Design the turntable that carries and drives the star drum of a projector lamp, at 1.2 rpm. Radii are from its axis, heights from the deck's top.

- It runs round a fixed post of radius 16.8, 7.7 high; a cap above the post reaches out to radius 19.5. A ring on the deck, radius 18.7 to 19.8, is 1 high.
- Pinion: 16 teeth, module 0.5, 20°, profile shift +0.25, axis at radius 24, from 1.4 to 5.2 high. The ratio is 5 to 1, torque 10 mN m.
- A finger guard stands at radius 40.5, 4.8 high.
- Drum: foot 2.3 high, outer radius 38.4. Its inner lip has radius 34.25, ends 9.5 high and carries 48 flutes, 0.7 deep.

The drum is pushed on once and must stay when its lid is pulled off. A child will force it round: it should then slip at about 0.06 N m and harm nothing. 100,000 a year.

Gear, bearing, snap hooks and clutch can all be one piece if the material slides and springs well. Acetal does both, and injection moulding forms all of them in one shot.

The bore leaves 0.15 mm round the post, and the hub stops 0.5 mm under the cap. Eighty teeth sit under a raised crown whose wall also encloses the pinion. Their profile shift is −0.25, which keeps the centre distance at 24 mm.

Three hooks, 1 mm thick and 6 mm wide, reach 0.6 mm over the drum's lip with square undersides, so a pull does not release them. A rib 0.9 mm behind each stops it from bending too far. Windows below the barbs let the tool form them without slides.

Between the hooks, three curved arms 1.2 mm thick hold their noses in the flutes. They drive the drum and click over when it is forced. The 0.06 N m depends on how stiff the arms come out, so it needs a test on first mouldings.

CAD program (build123d, mm):

```python
"""Turntable. The deck's top, from which the brief counts heights, lies at z = 89.5."""

from math import acos, cos, degrees, pi, radians, sin, tan
from build123d import *

draft = 0.6
deck_top = 89.5
post_r, post_top, run_play, end_play = 16.8, 97.2, 0.15, 0.5
journal_r = 18.4
module = 0.5
wheel_teeth = 80
shift = 0.25
backlash = 0.15
pressure_angle = 20
table_under, table_top, table_r, table_rim = 90.3, 91.8, 40, 2.5
teeth_foot, crown_r, crown_t = 91, 30.5, 1.5
crown_top = post_top - end_play
hooks, hook_r, hook_t, hook_w, hook_z, barb, hook_travel = 3, 33.8, 1, 6, 99.3, 0.6, 0.9
backstop = (2.4, 1.2)  # the rib behind each hook ends within the crown's wall, inside which the pinion runs
pawl_r, pawl_t, pawl_angle, pawl_root, pawl_nose_d, pawl_catch, pawl_slot = 33.7, 1.2, 24, 8, 3, 0.65, 1.2
drum_r = 38.4
lip_r = 34.25


def lean(height, angle=draft):
    return height * tan(radians(angle))


def polar(r, angle, centre=(0, 0)):
    return (centre[0] + r * cos(radians(angle)), centre[1] + r * sin(radians(angle)))


def outline(*corners, plane=Plane.XZ):
    """A closed sketch through corners; a third number rounds that corner."""
    points = [c[:2] for c in corners]
    if sum(a[0] * b[1] - a[1] * b[0] for a, b in zip(points, points[1:] + points[:1])) < 0:
        points.reverse()
    with BuildSketch(plane) as sketch:
        Polygon(*points, align=None)
        for u, v, radius in (c for c in corners if len(c) > 2):
            fillet(sketch.vertices().sort_by_distance((u, v, 0))[0], radius)
    return sketch.sketch


def pin(d, tip, root, angle=draft):
    """A drafted boss or core pin along z, d across at its tip."""
    plane = Plane((0, 0, tip), x_dir=(1, 0, 0), z_dir=(0, 0, root - tip))
    return Solid.make_cone(d / 2, d / 2 + lean(abs(root - tip), angle), abs(root - tip), plane)


def rod(d, start, end):
    return Solid.make_cylinder(d / 2, abs(end - start), Plane.XY.offset(min(start, end)))


def fin(length, width, tip, root, angle=draft):
    """A drafted rib along z, length x width at its tip."""
    grow = 2 * lean(abs(root - tip), angle)
    return Solid.make_loft([Wire.make_rect(length, width, Plane.XY.offset(tip)), Wire.make_rect(length + grow, width + grow, Plane.XY.offset(root))], ruled=True)


def gear(teeth, profile_shift, phase, z):
    """Involute spur teeth; the first stands phase pitches from +x."""
    angle, pitch_r = radians(pressure_angle), module * teeth / 2
    base, tip, root = pitch_r * cos(angle), pitch_r + module * (1 + profile_shift), pitch_r - module * (1.25 - profile_shift)
    thickness = module * (pi / 2 + 2 * profile_shift * tan(angle)) - backlash / 2

    def flank(r, k, side):
        roll = acos(min(base / r, 1))
        return polar(r, 360 * (k + phase) / teeth + side * degrees(thickness / (2 * pitch_r) + tan(angle) - angle - tan(roll) + roll))

    with BuildSketch(Plane.XY.offset(z)) as sketch:
        with BuildLine():
            for k in range(teeth):
                for side in (-1, 1):
                    ThreePointArc(*(flank(r, k, side) for r in (root, (root + tip) / 2, tip)))
                Line(flank(tip, k, -1), flank(tip, k, 1))
                Line(flank(root, k, 1), flank(root, k + 1, -1))
        make_face()
    return sketch.sketch


def hook_ledge():
    """The barb's square underside: the drum can turn under it, and stays on when the lid is pulled off."""
    return [(hook_r + lean(hook_z - table_top), hook_z), (lip_r + barb, hook_z)]


def hook_window():
    """The steel that forms a hook's barb from below."""
    with BuildPart() as part:
        extrude(outline((hook_r - lean(3), table_top - 3), (lip_r + 1.3, table_top - 3), (lip_r + 1.2, hook_z), hook_ledge()[0]), amount=hook_w, both=True)
        add(fin(100, hook_w, hook_z + 2.5, table_under - 2), mode=Mode.INTERSECT)
    return part.part


def sector(inner, outer, start, end, z):
    """A curved strip between two radii and two angles."""
    with BuildSketch(Plane.XY.offset(z)) as sketch:
        Circle(outer)
        Circle(inner, mode=Mode.SUBTRACT)
        add(outline((0, 0), polar(2 * outer, start), polar(2 * outer, end), plane=Plane.XY), mode=Mode.INTERSECT)
    return sketch.sketch


def pawl():
    """A spring arm round the axis, with its nose on +x; it is fast to the turntable beyond pawl_angle."""
    top, tip = table_top + table_rim, lip_r + pawl_catch
    with BuildPart() as part:
        with Locations((tip - pawl_nose_d / 2, 0)):
            add(pin(pawl_nose_d, top, table_under))
        add(rod(2 * pawl_r - pawl_t, table_under, top), mode=Mode.SUBTRACT)
        revolve(outline((tip - 0.8, top + 0.3), (tip + 0.3, top - 1.2), (tip + 0.3, top + 0.3)), Axis.Z, mode=Mode.SUBTRACT)
        section = outline((pawl_r - pawl_t, table_under), (pawl_r, table_under), (pawl_r - 0.05, top), (pawl_r - pawl_t + 0.05, top))
        revolve(Rot(0, 0, -4) * section, Axis.Z, 4 + pawl_angle + pawl_root)
    return part.part


bore, roof, seat = post_r + run_play, crown_top - crown_t, drum_r + 0.2
with BuildPart() as hook:
    extrude(outline((hook_r - hook_t, table_top), (hook_r, table_top), *hook_ledge(), (lip_r + barb - 0.02, hook_z + 0.6), (hook_r, hook_z + 2.3), (hook_r - hook_t + 0.12, hook_z + 2.3)), amount=hook_w, both=True)
    add(fin(100, hook_w, hook_z + 2.5, table_under - 2), mode=Mode.INTERSECT)
with BuildPart() as table:
    revolve(outline((bore, crown_top), (crown_r, crown_top, 1.2), (crown_r + 0.1, table_top), (seat, table_top), (seat + 0.05, table_top + table_rim - 0.4), (seat + 0.4, table_top + table_rim), (table_r - 0.1, table_top + table_rim), (table_r, table_under),
                    (crown_r - 1.3, table_under), (crown_r - 1.4, roof), (journal_r + 0.1, roof), (journal_r, deck_top), (bore + 0.4, deck_top), (bore + lean(crown_top - deck_top), deck_top + 0.3)), Axis.Z)
    with BuildPart() as teeth:
        extrude(gear(wheel_teeth, -shift, 0.5, teeth_foot), amount=roof - teeth_foot)
        add(rod(2 * journal_r - 1, teeth_foot, roof), mode=Mode.SUBTRACT)
    with PolarLocations(hook_r - hook_t - hook_travel - backstop[0] / 2, hooks):  # backstops of the hooks
        add(fin(*backstop, hook_z + 1.5, table_top - 0.5))
    with PolarLocations(0, hooks):
        add(hook.part)
        add(hook_window(), mode=Mode.SUBTRACT)
    with BuildSketch(Plane.XY.offset(table_under)):
        with PolarLocations(0, hooks, 60):
            add(sector(pawl_r - pawl_t - pawl_slot, lip_r + pawl_catch + 1, -6, pawl_angle, 0))
    extrude(amount=table_top - table_under, mode=Mode.SUBTRACT)
    with PolarLocations(0, hooks, 60):
        add(pawl())

result = table.part
```
